The robot's rear safety scanner needs a housing that joins it to the frame through an opening in the domed deck. Datum: the middle of the steel seat's top face, y toward the tail, in mm.

- Seat: M5 threads at (±16, 50) and (±26, −48); two 4 mm dowels, 6 high, at (0, ±52); a cable bush at (0, −32).
- Scanner: body 60 × 60, middle at (0, −12), underside 10 above the seat, M3 threads from below at x = ±22. Its head sits 57 up, and its view begins at 63.
- Deck: 3 thick, opening 80 × 120, foam tape 1.5 thick round your foot. Its top is 24 above the seat in the middle, about 28 at the front of the housing and 18 at the back.

The deck must not carry the scanner. A grab of 200 N at 87 up is the worst load. Fog and wiping; ten a year.

Only ten a year, with an underside that has to follow a double curve: that rules out a mould, so I print it in PA12 powder and paint it.

The foot, 78 × 118 mm, goes down through the deck to the seat. It leaves 1 mm all round, which squeezes the foam tape by a third. Above, the body widens to 100 × 136 mm and covers the opening. Its underside copies the dome 1 mm higher, so that the deck carries nothing. A gap of 0.2 mm would be too little: the print can stray by 0.3 mm and the paint takes up some more, so the housing might rest on the deck. The foam tape still closes the opening.

The scanner drops into a 61 mm square pocket with a 10 mm floor. Its two screws come from below, with their heads sunk 4 mm, clear of the seat. An 18 mm hole passes the lead. Left open, the 0.5 mm gap round the scanner would let liquid from fog and wiping run down it and through this hole into the robot. So once the scanner is screwed in, a 3 mm bead of neutral-cure silicone closes the gap all round. I take an alkoxy type, since oxime types can crack the scanner's polycarbonate. To change the scanner, the bead has to be cut.

Four long M5 screws clamp the body from top to seat. A 200 N grab makes 17 N m. Fore and aft that is about 90 N in each of two screws, over their 98 mm spacing; sideways the most loaded screw takes about 140 N. The 4.2 mm dowel holes set the direction of view. The top ends 57 mm up, 6 mm under the scanner's view.

CAD program (CadQuery, mm):

```python
"""Rear pod. x and y count from the middle of the seat, z from the floor: the seat's top face is z = 421."""

import math
import cadquery as cq

CLEAR = {3: 3.4, 4: 4.5, 5: 5.5, 6: 6.6, 8: 9, 10: 11, 12: 13.5}
PIN_L = 12
ARM_Y = -15
DECK_CROWN = 458
DECK_ACROSS = 1900
DECK_ALONG = 4200
POD_W, POD_L, POD_R, POD_TOP, POD_FLOOR, POD_OUT, SCANNER_OFF = 100, 136, 35, 478, 421, 335, 12
POD_FOOT, SCANNER_LEAD, POD_SCREWS, POD_PINS = (78, 118), -32, ((-16, 50), (16, 50), (-26, -48), (26, -48)), ((0, -52), (0, 52))


def block(x0, x1, y0, y1, z0, z1, radius):
    return (
        cq.Workplane("XY", origin=(x0, y0, z0))
        .box(x1 - x0, y1 - y0, z1 - z0, centered=False)
        .edges("|Z")
        .fillet(radius)
    )


def drill(z, spots, d, depth):
    """Plain holes from height z; a negative depth goes down."""
    return cq.Workplane("XY", origin=(0, 0, z)).pushPoints(spots).circle(d / 2).extrude(depth)


def deck_z(x, y):
    return DECK_CROWN - x ** 2 / (2 * DECK_ACROSS) - (y - ARM_Y) ** 2 / (2 * DECK_ALONG)


def crown(wall=0):
    """All that lies under the deck's doubly curved top."""
    sections = []
    for y in range(-700, 701, 350):
        left, middle, right = (
            (x, deck_z(x, ARM_Y + y) - wall * math.hypot(1, x / DECK_ACROSS, y / DECK_ALONG))
            for x in (-400, 0, 400)
        )
        section = (
            cq.Workplane("XZ", origin=(0, ARM_Y + y, 0))
            .moveTo(*left)
            .threePointArc(middle, right)
            .lineTo(400, 300)
            .lineTo(-400, 300)
            .close()
        )
        sections.append(section.val())
    return cq.Workplane(obj=cq.Solid.makeLoft(sections))


SCANNER_BODY, SCANNER_LOW = 60, POD_FLOOR + 10
SCANNER_SCREWS = [(-22, -SCANNER_OFF), (22, -SCANNER_OFF)]
pod_y = ARM_Y + POD_OUT

half = SCANNER_BODY / 2 + 0.5  # a bead of silicone closes this gap round the scanner
foot_w, foot_l = POD_FOOT[0] / 2, POD_FOOT[1] / 2

result = (
    block(-POD_W / 2, POD_W / 2, -POD_L / 2, POD_L / 2, 425, POD_TOP, POD_R)
    .faces(">Z")
    .edges()
    .fillet(5)
    .cut(crown(-1).translate((0, -pod_y, 0)))  # 1 clear of the deck: the print strays by 0.3, and is painted
    .union(block(-foot_w, foot_w, -foot_l, foot_l, POD_FLOOR, 460, 12))
    .cut(block(-half, half, -half - SCANNER_OFF, half - SCANNER_OFF, SCANNER_LOW, POD_TOP, 8))
    .cut(block(-30, 30, 24, 41, POD_FLOOR, POD_TOP - 5, 5))
    .cut(drill(POD_TOP, POD_SCREWS, CLEAR[5], -60))
    .cut(drill(SCANNER_LOW, SCANNER_SCREWS, CLEAR[3], -10))
    .cut(drill(POD_FLOOR, SCANNER_SCREWS, 6.5, 4))
    .cut(drill(SCANNER_LOW, [(0, SCANNER_LEAD)], 18, -10))
    .cut(drill(POD_FLOOR, POD_PINS, 4.2, PIN_L / 2 + 1))
)
```
